- The base of a sprung artificial foot. It joins the sole to the ankle, and an air shock pushes against its toe end.
- Datum: ankle axis, mid-width; x toward the heel, z up.
- Ankle axle: 12 mm, at (0, 0), up to 11 kN. The cheeks that swing on it have inner faces 24 mm either side of the middle.
- Heel pin: 10 mm, at (27, 5), pulled with 8.1 kN by two links. Thrust rings beside the base need faces 20 mm from the middle.
- Toe pin: 8 mm, at (-98, -12.5), 5.7 kN, through a shock eye 12.7 mm wide and 20 mm across. The shock rises toward the heel.
- Sole: flat at z = -24, with M5 screws from below at (-108, ±13.3) and (44.5, ±12). Its drain, an 8 mm hole, is at (-82, 0).
- Cover: M4 screws from each side at (-116.5, -17) and (-27, -6), on faces 20 mm from the middle.
- Snow and mud must drain. 150 a year.

Three pins load this piece with up to 11 kN, and all of them lie across it. I mill it from 7075-T6 as two upright ribs on a 5 mm base, with a trough 28 mm wide between them. That leaves ribs 6 mm thick with outer faces 40 mm apart, as the thrust rings and the cover need, and a 3 mm floor.

At the ankle axle the ribs swell to 23.7 mm from the middle. The axle is then held to within 0.3 mm of each cheek and hardly bends. At the toe the trough ends and only a 13 mm slot remains for the shock's eye, so the lugs are 13.5 mm thick. The slot goes right through the floor and lets water out.

The sole's threads, 10.5 mm deep, sit in the solid ends beyond the trough. Plan and trough are cut from above, the sole's holes from below, and the ribs with their bores from both sides. The piece is anodised.

The model, in CadQuery:

```python
"""Foot base."""

import math
import cadquery as cq

LEAD = 0.4  # lead-in of bores, seats and pin ends
PITCH = {3: 0.5, 4: 0.7, 5: 0.8, 6: 1, 8: 1.25}
TAP_DRILL = {3: 2.5, 4: 3.3, 5: 4.2, 6: 5, 8: 6.8}
RUN_OUT = 3  # pitches of drilled hole under a thread
DRILL_POINT = 140
PIN_D = 10
FORK_GAP = 13
FRAME_TOP = 88
CHEEK_IN, CHEEK_OUT = 24, 32
AXLE_D = 12
CORE_W = 40  # across the ribs' outer faces
EYE_PIN_D = 8
HEEL_PIVOT = (27, 5)
TOE_PIN = (-98, -12.5)
BASE_Z, BASE_T, BASE_HALF = -24, 5, CHEEK_IN - 0.3
AXLE_PAD = [(-14, -CORE_W / 2 - 10, -10), (-2, 8 - BASE_HALF, 8), (2, 8 - BASE_HALF, 8), (14, -CORE_W / 2 - 10, -10)]  # it carries the axle out to the cheek
BASE_PLAN = [(-121, -6, 14), (-109, -26.5, -6.5), (-88, 10 - BASE_HALF, 10), *AXLE_PAD[2:], (44, -14, 6)]  # its left half
RIB_PLAN = [(-140, 1 - CORE_W / 2, 1), *AXLE_PAD, (60, 1 - CORE_W / 2, 1)]
BASE_SIDE = [(-142, -23, 1), (49, -23, 1), (45, -4, 5), (38, 5, 5), (*HEEL_PIVOT, 10), (-23, 1, 6), (-52, 24, -30), (-82, 1, -7), (*TOE_PIN, 10), (-122, -15, 5)]
TROUGH_X, TROUGH_W, TROUGH_R, TROUGH_FLOOR = (-89, 39), 28, 4.2, 3
EYE_WINDOW = (-112, -76)
COVER_SCREWS = [(-116.5, -17), (-27, -6)]
COVER_THREAD = 8
SOLE_SCREWS, SOLE_THREAD = [(x, side * y) for x, y in ((-108, 13.3), (44.5, 12)) for side in (-1, 1)], 10.5


def turn(spot, angle):
    c, s = math.cos(math.radians(angle)), math.sin(math.radians(angle))
    return spot[0] * c - spot[1] * s, spot[0] * s + spot[1] * c


def step(spot, by, angle=0):
    dx, dz = turn(by, angle)
    return spot[0] + dx, spot[1] + dz


def heading(a, b):
    return math.degrees(math.atan2(b[1] - a[1], b[0] - a[0]))


SIDES = (-1, 1)


def outline(plane, circles):
    """The wire around a string of circles and their tangents, drawn on a workplane."""
    touches = []
    for (*a, ra), (*b, rb) in zip(circles, circles[1:] + circles[:1]):
        outward = heading(a, b) - math.degrees(math.acos((ra - rb) / math.dist(a, b)))
        touches.append((step(a, (ra, 0), outward), step(b, (rb, 0), outward)))
    wire = plane.moveTo(*touches[0][0])
    for k, (_, end) in enumerate(touches):
        wire = wire.lineTo(*end).tangentArcPoint(touches[(k + 1) % len(touches)][0], relative=False)
    return wire.close()


def revolved(profile):
    """The solid that a (radius, z) profile sweeps about z."""
    return cq.Workplane("XZ").polyline(profile).close().revolve(360, (0, 0, 0), (0, 1, 0)).val()


def seat(d, depth, lead=LEAD):
    """A flat-bottomed bore with its lead-in, down from z = 0."""
    return revolved([(0, 0), (0, -depth), (d / 2, -depth), (d / 2, -lead), (d / 2 + lead, 0)])


def drilled_depth(thread, depth):
    return depth + RUN_OUT * PITCH[thread]


def tapped(thread, depth):
    """A blind tapped hole with its drilled run-out, down from z = 0."""
    core, floor = TAP_DRILL[thread] / 2, drilled_depth(thread, depth)
    point = core / math.tan(math.radians(DRILL_POINT / 2))
    return revolved([(0, 0), (0, -floor - point), (core, -floor), (core, -depth), (thread / 2, -depth), (thread / 2, 0)])


def facing(spot, y):
    """A place at y whose z axis points away from the leg's middle."""
    return cq.Location((spot[0], y, spot[1]), (1, 0, 0), -math.copysign(90, y))


def on_both(spots, y):
    return [facing(spot, side * y) for spot in spots for side in SIDES]


def whole_plan(left_half, height):
    circles = left_half + [(x, -y, r) for x, y, r in reversed(left_half)]
    return outline(cq.Workplane("XY", origin=(0, 0, BASE_Z)), circles).extrude(height)


def base_pocket(ends, width, z):
    return (
        cq.Workplane("XY", origin=(sum(ends) / 2, 0, z))
        .rect(ends[1] - ends[0], width)
        .extrude(FRAME_TOP)
        .edges("|Z")
        .fillet(TROUGH_R)
    )


half = CORE_W / 2
base = (
    outline(cq.Workplane("XZ"), BASE_SIDE)
    .extrude(CHEEK_OUT, both=True)
    .intersect(whole_plan(RIB_PLAN, FRAME_TOP))
    .intersect(whole_plan(BASE_PLAN, FRAME_TOP))
    .union(whole_plan(BASE_PLAN, BASE_T))
    .cut(base_pocket(TROUGH_X, TROUGH_W, BASE_Z + TROUGH_FLOOR))
    .cut(base_pocket(EYE_WINDOW, FORK_GAP, BASE_Z))
)
for spot, d, y in (((0, 0), AXLE_D, BASE_HALF), (HEEL_PIVOT, PIN_D, half), (TOE_PIN, EYE_PIN_D, half)):
    for place in on_both([spot], y):
        base = base.cut(cq.Workplane(obj=seat(d, y).moved(place)))
for place in on_both(COVER_SCREWS, half):
    base = base.cut(cq.Workplane(obj=tapped(4, COVER_THREAD).moved(place)))
for x, y in SOLE_SCREWS:
    place = cq.Location((x, y, BASE_Z), (1, 0, 0), 180)
    base = base.cut(cq.Workplane(obj=tapped(5, SOLE_THREAD).moved(place)))

result = base
```
